- Passes the thrust of a hand nut into a seat that tilts.
- Datum: the lever face under the seat; the axis is a fixed M8 screw.
- Seat: a 90° cone, 15.5 mm wide at its mouth, 4 mm above the face, narrowing to a 13 mm bore.
- The seat tilts with the lever, 10° one way and 13° the other, while this piece stays square to the screw.
- The nut's flat foot, 14 mm across, turns on top, 6.2 mm above the lever face with the seat at rest.
- Thrust up to 1,700 N, with anti-seize paste on both faces.
- It must never touch the lever itself.
- Outdoor use with solvents. Yearly need: 6,000.

A spherical underside keeps the same line of contact at any tilt. With a radius of 9.5 mm it meets the cone on a 13.4 mm circle, near the cone's lower edge. Its centre then lies 9.7 mm above the lever, further than the radius, so the ball cannot touch the lever however it tilts.

At 13° of tilt the contact wanders between 5.0 and 8.1 mm from the axis. The sphere spans that range: the bore is 8.4 mm for the M8 screw and the outside 17 mm.

The top is flat, 3.5 mm below the ball's centre, and carries the nut's whole foot. This leaves 5 mm of metal at the bore. The rim has a 0.3 mm chamfer.

The washer is turned from 303 stainless bar. Ball and bore are cut in one chucking, so the thrust stays central.

CAD program (CadQuery, mm):

```python
"""Ball washer. About the ball's centre."""

import cadquery as cq

M8_HOLE = 8.4
BALL_D = 17
BALL_R = 9.5
BALL_FACE = 3.5
EDGE = 0.3

washer = (
    cq.Workplane("XY", origin=(0, 0, -BALL_FACE))
    .circle(BALL_D / 2)
    .extrude(-BALL_R)
    .faces(">Z")
    .edges()
    .chamfer(EDGE)
    .faces(">Z")
    .workplane()
    .hole(M8_HOLE)
    .intersect(cq.Workplane("XY").sphere(BALL_R))
)

result = washer
```
